I need the piece that joins a landing leg to the underside of a spraying drone's frame. One design has to serve all four corners, so 80,000 a year.

Datum: the point where the leg's axis meets the level plane of the frame's underside. At the front the frame covers this point; at the two rear corners the frame's edge passes 7 mm short of it, on the screws' side. The leg is a 28 mm tube with a 1.5 mm wall and drops away 20 degrees from vertical. Its end is cut square, 14 mm down the axis. It has a 4.5 mm cross hole 42 mm down the axis, square to the plane in which it leans. The frame offers two M6 threads, 26 and 40 mm from the datum in that plane, on the side away from the leg's foot.

Worst case is a 3 g landing of 90 kg on two legs: 1.3 kN up each leg. It gets pesticide, mud and a daily hosing.

The joint has a sloping socket, a flat face and stiffening between them, 80,000 times a year. That is a die casting, in A380, tumbled and painted.

The tube stands in a 28.1 mm counterbore that runs to 62 mm down the axis and ends on a shoulder. The landing load goes through the tube's end, 1.3 kN on 125 mm², about 10 MPa, and not through the cross bolt, which only keeps the leg in. Above the shoulder the hole goes on at about 24 mm, less than the tube's 25 mm bore, so the whole end of the tube is supported. The socket's wall is 3.2 mm at its mouth.

That upper hole ends blind: the die's core stops 4 mm under the flange's face and parallel to it, so that a 4 mm web closes the hole. A hole right through would come out of the face 23 mm wide. At the rear corners most of it would lie outside the frame's edge, so the hose would wash pesticide and mud down into the leg, which has no drain.

A 7 mm flange takes the two M6 screws. It narrows away from the leg, with a gusset of 3.3 to 4.7 mm along each edge to carry the leg's sideways push. The channel between the gussets leaves room for the screw heads. Flats 33 mm apart seat the M4 bolt's head and nut.

The part in FreeCAD (millimetres):

```python
"""Leg mount. The origin is the datum; z points up the leg's axis, so the flange's face slopes, and x points to the side of the leg's foot."""

import math
import FreeCAD as App
import Part
from FreeCAD import Vector

SIDES = (1, -1)
GLUE = 0.1  # here the tube's play in its socket, on the diameter; nothing is glued
CLEAR = {2.5: 2.9, 3: 3.4, 4: 4.5, 5: 5.5, 6: 6.6}  # ISO 273 medium
Y = Vector(0, 1, 0)
Z = Vector(0, 0, 1)


def tan(degrees):
    return math.tan(math.radians(degrees))


def outline(corners, z, grow=0):
    """A wire at height z through counterclockwise convex corners (x, y) or (x, y, radius), with every edge moved out by grow."""
    spots = [Vector(c[0], c[1], z) for c in corners]
    bends = []
    for k, corner in enumerate(corners):
        come = (spots[k] - spots[k - 1]).normalize()
        go = (spots[(k + 1) % len(spots)] - spots[k]).normalize()
        spot = spots[k] + (come + go).cross(Z) * (grow / (1 + come.dot(go)))
        if len(corner) > 2:
            radius, half = corner[2] + grow, come.getAngle(go) / 2
            middle = spot + (go - come).normalize() * (radius / math.cos(half) - radius)
            bends.append((spot - come * (radius * math.tan(half)), middle, spot + go * (radius * math.tan(half))))
        else:
            bends.append((spot,))
    edges = []
    for k, bend in enumerate(bends):
        edges.append(Part.LineSegment(bends[k - 1][-1], bend[0]).toShape())
        if len(bend) > 1:
            edges.append(Part.Arc(*bend).toShape())
    return Part.Wire(edges)


def prism(corners, z0, z1, draft):
    """A solid on an outline from z0 to z1, which narrows on the way by its draft."""
    foot = outline(corners, z0)
    head = outline(corners, z1, -abs(z1 - z0) * tan(draft))
    return Part.makeLoft([foot, head], True, True)


def drilled(shape, holes):
    """Cuts a table of holes (at, along, d, depth)."""
    cutters = [Part.makeCylinder(d / 2, depth + 0.5, at - along * 0.5, along) for at, along, d, depth in holes]
    return shape.cut(cutters)


SKID_D = 28
SKID_SPLAY = 6.5
LEG_RAKE = 19
LEG_SEAT, LEG_SOCKET, LEG_SOCKET_D, LEG_BOLT, LEG_FLANGE, LEG_RIB, LEG_SCREWS = 14, 62, 37, 42, 7, 32, (26, 40)
LEG_LEAN = math.degrees(math.acos(math.cos(math.radians(LEG_RAKE)) * math.cos(math.radians(SKID_SPLAY))))
LEG_BOSS = 19
LEG_WEB = 4  # closes the hole over the tube, under the flange's face
LEG_PAD = App.Rotation(Y, LEG_LEAN)  # the flange's face in the mount's frame
LEG_MOUNT_SEATS = [
    (Vector(0, 0, -LEG_SOCKET), Z, SKID_D + GLUE, LEG_SOCKET - LEG_SEAT),
    *[(Vector(0, side * (LEG_BOSS + 1), -LEG_BOLT), Vector(0, -side, 0), 10, 3.5) for side in SIDES],
]
LEG_MOUNT_HOLES = [
    (Vector(0, LEG_BOSS - 2.5, -LEG_BOLT), Vector(0, -1, 0), CLEAR[4], 2 * LEG_BOSS - 5),
    *[(LEG_PAD.multVec(Vector(-back, 0, 0)), LEG_PAD.multVec(Vector(0, 0, -1)), CLEAR[6], LEG_FLANGE) for back in LEG_SCREWS],
]


def below_pad(shape, depth=0):
    """What lies at least depth under the flange's face."""
    above = Part.makeBox(200, 200, 100, Vector(-100, -100, -depth))
    return shape.cut(above.rotated(Vector(0, 0, 0), Y, LEG_LEAN))


def cast_leg_mount():
    mount = prism([(0, -17.5), (0, 17.5), (-49, 10.5, 7), (-49, -10.5, 7)], 25, -LEG_RIB, 1)
    toe = LEG_PAD.multVec(Vector(-46, 0, -LEG_FLANGE))
    side = [(5, -LEG_RIB), (-12, -LEG_RIB), (toe.x, toe.z), (toe.x - 20, toe.z + 20 * tan(LEG_LEAN)), (-70, 40), (5, 40)]
    profile = Part.makePolygon([Vector(x, -20, z) for x, z in side + side[:1]])
    mount = mount.common(Part.Face(profile).extrude(Vector(0, 40, 0)))
    channel = prism([(0, -13.2), (0, 13.2), (-60, 4.6), (-60, -4.6)], -LEG_RIB - 1, 25, 1)  # it leaves a gusset along each edge of the flange
    mount = mount.cut(below_pad(channel, LEG_FLANGE))
    height = LEG_SOCKET + 10
    post = Part.makeCone(LEG_SOCKET_D / 2 - height * tan(1), LEG_SOCKET_D / 2, height, Vector(0, 0, -LEG_SOCKET))
    mount = below_pad(mount.fuse(post).removeSplitter())
    mount = mount.cut(Part.makeBox(200, 10, 200, Vector(-100, LEG_SOCKET_D / 2 - 0.25, -100)))  # where the gate is trimmed
    core = Part.makeCone(12, 11.5, LEG_SEAT + 11, Vector(0, 0, -LEG_SEAT - 1))
    return mount.cut(below_pad(core, LEG_WEB))  # the web keeps the hose's water out of the leg


mount = drilled(cast_leg_mount(), LEG_MOUNT_SEATS + LEG_MOUNT_HOLES)

result = mount.removeSplitter()
Part.show(result)
```
